Chassis of a round floor robot. Datum: floor under its centre, x forward, z up, mm.

- Shell: outside Ø230, inside Ø226, rim at z 2; gates 54 wide for the tray and, at the rear, 16 wide up to z 5.3; screw bosses Ø5.5 end at z 38, radius 100, at 32, 90, 157, 203, 243, 297, 328°.
- Turret Ø45 at (60, 0); gear case screws at (52, ±29.5), (88, 21.5), z 14.
- Dust tray slides in from -y: 53.4 wide, 44 below z 6.6, where it ends at y 80.3. Its channel screws down at x ±33, y -98, -38, 62, z 18.1.
- Tray catch cover: (38, -68.5), (59, -43.5), z 11.2. The catch's pad, 15×10 at (42.5, -56), is worked from below and slides 3 forward.
- Rollers Ø22 on pins Ø2×16 at (-63, ±66, 11); cover screws 18.8 fore and aft, z 12.
- Cloth plate 40×104 at (-63, 0), rising to z 4.7. Springs Ø4 at y ±45.3 press it down from z 13.7; hooks 5×1.3 at y ±50.15 hold it.
- Cell Ø18.4×65 crosswise at (-63, 3, 16.2), plus end at +y; contacts at y ±36.5, with dimples 1 high; a reversed cell mustn't connect. Strap screws 15.8 fore and aft, z 17.7.
- Board screws (-103.5, ±22.5), z 10.5.
- Charging socket under the board: 6.4 wide, 6.5 high, from x -112.6 to -101.1; its nose Ø5 points to the rear at z 6.9. Lamps shine down at (-107.5, ±8.5).
- Hand load 50 N; 200,000 yearly.

So many neighbours at fixed heights call for one piece that carries them all. At 200,000 a year that is an ABS injection moulding: a 1.8 mm plate, 3 mm above the floor, with a boss brought up to each screw face.

Everything is laid out along z, so a plain two-part mould forms it. The pins' notches are open at the top, and the rollers drop in. The tray runs on ledges at z 6.5 and stops against the end of its slot. The cloth's plate gets a recess with 0.5 mm of play all round.

The shell's bosses end 38 mm up. Seven hollow towers reach them, so short 8 mm screws can be driven from below. Each well starts 6.6 mm wide and still clears the screw's head at its top.

In the cell's trough, two shoulders stand about 0.6 mm in front of the plus contact's dimple. A button passes between them; the flat end of a reversed cell stops on them.

The model, in build123d:

```python
"""Base."""

import math
from build123d import *

WALL = 1.8  # shell and base
THIN = 1.5  # rim, trough sides and tops of the spring towers
DRAFT = 1
DEEP_DRAFT = 0.6  # towers, bosses and the cell's trough
BODY_R = 115
RIM_Z = 2
OPENING_W = 54
NOTCH_W, NOTCH_Z = 16, 5.3
PORT_D, PORT_Z = 5.6, 6.9  # round the charging socket's nose
PILOT_D = 1.8
BOSS_D = 4.8
SHELL_CLEAR_D = 2.9
SHELL_BOSS_D = 5.4
TOWER_CIRCLE_R, TOWER_ANGLES = 100, [32, 90, 157, 203, 243, 297, 328]
TOWER_D, TOWER_WELL_D, TOWER_Z = 9.6, 6.6, 38
BELLY_Z = 3
DECK_Z = BELLY_Z + WALL
BASE_R, BASE_RIM_Z = 112.5, 9.5
RAIL_Z = 6.5
TRAY_W, TRAY_KEEL_W = 53.4, 44
TRAY_END_Y = 85
KEEL_END_Y = TRAY_END_Y - (TRAY_W - TRAY_KEEL_W) / 2  # stops on the base, which also carries the catch
LID_LIP = 2
ROOF_Z = 18.1  # underside of the channel's roof
DUCT_W = 54
EAR_X = 33
CHANNEL_EARS_Y = [-98, -38, 62]
TURRET_X = 60
TURRET_OPENING_D = 49
RUN_D = 2.15
CASE_FOOT_Z = 14
CASE_LEGS = [(-8, 29.5), (-8, -29.5), (28, 21.5)]
PIN_L = 16  # ISO 2338
IDLER_X = -63
IDLER_Y = 66
WELL_L, WELL_W, WELL_Z, WELL_EAR_X, WELL_BLOCK_Y = 25.4, 11.2, 12, 18.8, 9.6
CATCH_Y, CATCH_TRAVEL = -56, 3
CATCH_TOP_Z = 11
PAD_X, PAD_L, PAD_W = 42.5, 15, 10
CATCH_EARS = [(38, CATCH_Y - 12.5), (59, CATCH_Y + 12.5)]
CATCH_COVER_Z = CATCH_TOP_Z + 0.2
MOP_X, MOP_L, MOP_W, MOP_R, MOP_T, TAPE_T = -63, 40, 104, 3, 1.5, 1
MOP_PLATE_T, MOP_FLOAT, MOP_PLAY = 1.2, 1, 0.5  # it floats so far up and down
MOP_PLATE_Z = MOP_T + TAPE_T
MOP_BACK_Z = MOP_PLATE_Z + MOP_PLATE_T
MOP_ROOF_Z = MOP_BACK_Z + MOP_FLOAT
MOP_SPRING_Y = 45.3
MOP_SPRING_D = 4
MOP_SPRING_L = 10
MOP_TOWER_W, MOP_TOWER_Z = 7.6, MOP_BACK_Z + MOP_SPRING_L + THIN
MOP_HOOK_W = 5
TROUGH_FLOOR_Z = MOP_ROOF_Z + WALL
CELL_X = -63
CELL_Z = 16.2
CELL_D = 18.4
CONTACT_Y = 36.5
CONTACT_T = 0.4
TROUGH_W, TROUGH_Z = 18.8, 18.7
STRAP_EAR_X = 15.8
STRAP_FOOT_Z = 17.7
BAY_Z = CELL_Z + (TROUGH_W - CELL_D) / 2  # axis of the bay; the 18650 cell lies on its floor
JACK_AXIS = 3.6
JACK_W = 6.4
JACK_H = 6.5
JACK_L = 11.5
JACK_FACE_X = -112.6
MAIN_BOARD_Z = PORT_Z + JACK_AXIS
MAIN_BOARD_HOLES = [(-103.5, 22.5), (-103.5, -22.5)]
LAMPS = [(-107.5, 8.5), (-107.5, -8.5)]
CELL_SOCKET = (-89, 0)


def polar(r, angle):
    return r * math.cos(math.radians(angle)), r * math.sin(math.radians(angle))


def lean(height, draft=DRAFT):
    return height * math.tan(math.radians(draft))


TOWERS = [polar(TOWER_CIRCLE_R, angle) for angle in TOWER_ANGLES]
CHANNEL_EARS = [(side * EAR_X, y) for y in CHANNEL_EARS_Y for side in (1, -1)]
CASE_FEET = [(TURRET_X + u, v) for u, v in CASE_LEGS]
IDLERS = [(IDLER_X, IDLER_Y), (IDLER_X, -IDLER_Y)]
WELL_EARS = [(WELL_EAR_X, 0), (-WELL_EAR_X, 0)]
IDLER_EARS = [(x + dx, y) for x, y in IDLERS for dx, _ in WELL_EARS]
STRAP_LEGS = [(STRAP_EAR_X, 0), (-STRAP_EAR_X, 0)]
STRAP_FEET = [(CELL_X + x, y) for x, y in STRAP_LEGS]
MOP_TOWERS = [(MOP_X, side * MOP_SPRING_Y) for side in (1, -1)]
ON = (Align.CENTER, Align.CENTER, Align.MIN)
CUT = Mode.SUBTRACT


def oblong(x0, x1, y0, y1, r=0, within=None):
    """A rectangle with corners of radius r, cut to a circle about the middle if within is its radius."""
    with BuildSketch() as outline:
        with Locations(((x0 + x1) / 2, (y0 + y1) / 2)):
            RectangleRounded(abs(x1 - x0), abs(y1 - y0), r) if r else Rectangle(abs(x1 - x0), abs(y1 - y0))
        if within:
            Circle(within, mode=Mode.INTERSECT)
    return outline.sketch


def centred(x, y, length, width, r=0):
    return oblong(x - length / 2, x + length / 2, y - width / 2, y + width / 2, r)


def rise(outline, z0, z1, mode=Mode.ADD, draft=DRAFT):
    """Extrudes an outline from z0 to z1, up or down; it narrows toward z1 by the draft."""
    prism = extrude(outline, abs(z1 - z0), dir=(0, 0, 1), taper=draft, mode=Mode.PRIVATE)
    add((prism if z1 > z0 else prism.mirror(Plane.XY)).moved(Location((0, 0, z0))), mode=mode)


def pegs(places, d, z0, z1, mode=Mode.ADD, draft=DRAFT):
    """Round posts or holes, d across at z0, that narrow toward z1 by the draft."""
    high = abs(z1 - z0)
    with Locations(*[Location((x, y, z0), (0 if z1 > z0 else 180, 0, 0)) for x, y in places]):
        if draft:
            Cone(d / 2, d / 2 - lean(high, draft), high, align=ON, mode=mode)
        else:
            Cylinder(d / 2, high, align=ON, mode=mode)


def bores(places, d, z0, z1, lead_in=0.3, draft=0):
    """Round holes from z0 to z1, with a lead-in at z0."""
    pegs(places, d, z0, z1, CUT, draft)
    pegs(places, d + 2 * lead_in, z0, z0 + math.copysign(lead_in + 0.1, z1 - z0), CUT, 45)


def bosses(places, z0, z1, d=BOSS_D, pilot=PILOT_D):
    """Screw bosses from the wall at z0 up to their face at z1, cored a little into the wall."""
    pegs(places, d + 2 * lean(abs(z1 - z0), DEEP_DRAFT), z0, z1, draft=DEEP_DRAFT)
    bores(places, pilot, z1, z0 - 0.5, draft=DEEP_DRAFT)


def turned(points, mode=Mode.ADD):
    """Revolves a section of (radius, z) points about z."""
    with BuildSketch(Plane.XZ) as section:
        Polygon(*points, align=None)
    revolve(section.sketch, Axis.Z, mode=mode)


def rod_y(x, z, d, y0, y1, mode=CUT):
    with Locations(Location((x, y0, z), (-90, 0, 0))):
        Cylinder(d / 2, y1 - y0, align=ON, mode=mode)


def mop_outline(grow=0):
    return centred(MOP_X, 0, MOP_L + 2 * grow, MOP_W + 2 * grow, MOP_R + grow)


middle, turret = [(0, 0)], [(TURRET_X, 0)]
keel, keel_end = TRAY_KEEL_W / 2 + 0.3, KEEL_END_Y + 0.03
with BuildPart() as lugs:  # flush with the shell's outside, at the tray and at the charging port
    turned([(BASE_R - 1.4, RIM_Z), (BODY_R, RIM_Z), (BODY_R, BELLY_Z), (BODY_R - 0.1, RAIL_Z), (BASE_R - 1.3, RAIL_Z), (BASE_R - 1.4, BELLY_Z)])
    with BuildPart(mode=Mode.INTERSECT):
        for z in RIM_Z, RAIL_Z:
            rise(oblong(-OPENING_W / 2 + 0.15, OPENING_W / 2 - 0.15, -BODY_R - 1, -100), BELLY_Z, z)
        rise(oblong(-BODY_R - 1, -100, -NOTCH_W / 2 + 0.2, NOTCH_W / 2 - 0.2), RIM_Z, NOTCH_Z - 0.1, draft=0)
with BuildPart() as base:
    pegs(middle, 2 * BASE_R, BELLY_Z, BASE_RIM_Z)
    pegs(middle, 2 * (BASE_R - THIN), BASE_RIM_Z, DECK_Z, CUT)
    rise(oblong(-DUCT_W / 2 - 2.2, DUCT_W / 2 + 2.2, -BODY_R, -100), BASE_RIM_Z, DECK_Z, CUT)
    add(lugs.part)

    # Ledges on which the tray slides
    rise(oblong(-keel - WALL, keel + WALL, -BODY_R - 5, keel_end + WALL, 4, BASE_R - 0.5), DECK_Z, RAIL_Z, draft=0)
    rise(oblong(-keel - 0.08, keel + 0.08, -BODY_R - 10, keel_end, 2), RAIL_Z, RIM_Z, CUT)
    for x in -20, 20:
        rise(oblong(x - 0.6, x + 0.6, TRAY_END_Y + LID_LIP + 3, BODY_R, within=BASE_R - 0.7), DECK_Z, BASE_RIM_Z - 1)

    # Towers for the shell's screws
    with Locations(*[Rotation(0, 0, angle) for angle in TOWER_ANGLES]):
        rise(oblong(TOWER_CIRCLE_R + 4, BASE_R - 0.7, -0.6, 0.6), DECK_Z, BASE_RIM_Z - 1)
    pegs(TOWERS, TOWER_D, DECK_Z, TOWER_Z + THIN, draft=DEEP_DRAFT)
    pegs(TOWERS, TOWER_WELL_D, BELLY_Z, TOWER_Z - WALL, CUT, DEEP_DRAFT)
    pegs(TOWERS, SHELL_BOSS_D + 1, TOWER_Z + THIN, TOWER_Z, CUT, 13)
    pegs(TOWERS, SHELL_CLEAR_D, TOWER_Z - WALL, TOWER_Z, CUT, 0)

    # Rimmed opening for the turret
    pegs(turret, TURRET_OPENING_D + 2 * WALL, BELLY_Z, CASE_FOOT_Z - 2)
    pegs(turret, TURRET_OPENING_D + 2 * WALL, BELLY_Z, RIM_Z, draft=20)
    pegs(turret, TURRET_OPENING_D + 0.2, CASE_FOOT_Z - 2, RIM_Z, CUT)

    # Idler wells
    with Locations(*IDLERS):
        rise(centred(0, 0, WELL_L + 3.4, WELL_W + 3.4, 1.5), DECK_Z, WELL_Z)
        rise(centred(0, 0, WALL, 2 * WELL_BLOCK_Y), DECK_Z, WELL_Z)  # end stops for the pin
        rise(centred(0, 0, WELL_L, WELL_W), WELL_Z, BELLY_Z, CUT)
        rise(centred(0, 0, RUN_D, PIN_L + 0.3), WELL_Z, WELL_Z - RUN_D, CUT, 0)

    # Recess for the mop; its springs stand in two towers, and its hooks reach over them
    rise(mop_outline(MOP_PLAY + WALL), DECK_Z, TROUGH_FLOOR_Z, draft=0)
    rise(mop_outline(MOP_PLAY), BELLY_Z, MOP_ROOF_Z, CUT, 0)
    with Locations(*MOP_TOWERS):
        rise(centred(0, 0, MOP_TOWER_W, MOP_TOWER_W, 1.2), TROUGH_FLOOR_Z, MOP_TOWER_Z, draft=DEEP_DRAFT)
    bores(MOP_TOWERS, MOP_SPRING_D + 0.8, MOP_ROOF_Z, MOP_TOWER_Z - THIN, draft=DRAFT)
    for side in 1, -1:
        rise(oblong(MOP_X - MOP_HOOK_W / 2 - 0.25, MOP_X + MOP_HOOK_W / 2 + 0.25, side * (MOP_SPRING_Y + MOP_TOWER_W / 2), side * MOP_W / 2), MOP_ROOF_Z, TROUGH_FLOOR_Z, CUT, 0)

    # Cell trough, with cradles and seats for the contacts. The plus dimple lies 0.6 behind two shoulders, so a reversed cell makes no contact
    back = CONTACT_Y + CONTACT_T
    with Locations(*[Location((CELL_X, 0, 0), (0, 0, angle)) for angle in (0, 180)]):
        rise(oblong(TROUGH_W / 2, TROUGH_W / 2 + THIN, -back - 2, back + 2), DECK_Z, TROUGH_Z, draft=DEEP_DRAFT)
        for side in 1, -1:
            rise(oblong(side * 5.5, side * (TROUGH_W / 2 + 0.7), CONTACT_Y - 1.7, CONTACT_Y - 0.1), DECK_Z, TROUGH_Z - 0.5, draft=DEEP_DRAFT)
        rise(oblong(-5.5, 5.5, back, back + 1.7), DECK_Z, CELL_Z + 4, draft=DEEP_DRAFT)
        rise(oblong(-0.7, 0.7, back + 1, back + 5), DECK_Z, CELL_Z, draft=DEEP_DRAFT)
    with BuildPart():
        for y in -18, 22:
            rise(centred(CELL_X, y, TROUGH_W + 1, 1.4), DECK_Z, CELL_Z - 5.5)
        rod_y(CELL_X, BAY_Z, TROUGH_W, -CONTACT_Y, CONTACT_Y)

    # Window for the catch
    rise(centred(PAD_X + CATCH_TRAVEL / 2, CATCH_Y, PAD_L + CATCH_TRAVEL, PAD_W + 0.5, 1), DECK_Z, BELLY_Z, CUT, 0)

    # Pocket for the charging socket, and windows for the lamps
    pocket = oblong(JACK_FACE_X - 0.3, JACK_FACE_X + JACK_L + 0.5, -JACK_W / 2 - 0.5, JACK_W / 2 + 0.6)
    rise(oblong(-BASE_R, JACK_FACE_X + JACK_L + 2, -JACK_W / 2 - 2, JACK_W / 2 + 2), BELLY_Z, RIM_Z, draft=0)
    rise(pocket, DECK_Z + 1, MAIN_BOARD_Z - JACK_H - 0.3, CUT, 0)
    rise(oblong(-BODY_R, -BASE_R + 3, -JACK_W / 2 - 0.7, JACK_W / 2 + 0.8), BASE_RIM_Z, NOTCH_Z - 0.1, CUT)
    with Locations(Location((-BODY_R - 1, 0, PORT_Z), (0, 90, 0))):
        Cylinder(PORT_D / 2, 4, align=ON, mode=CUT)
    pegs(LAMPS, 2.5, DECK_Z, BELLY_Z, CUT, 0)
    rise(centred(CELL_SOCKET[0] + 3.5, 0, 1.5, 30), DECK_Z, MAIN_BOARD_Z)  # bears the board under its plugs

    for places, z in (CHANNEL_EARS, ROOF_Z), (CASE_FEET, CASE_FOOT_Z), (IDLER_EARS, WELL_Z), (CATCH_EARS, CATCH_COVER_Z), (MAIN_BOARD_HOLES, MAIN_BOARD_Z):
        bosses(places, DECK_Z, z)
    bosses(STRAP_FEET, TROUGH_FLOOR_Z, STRAP_FOOT_Z)

result = base.part
```
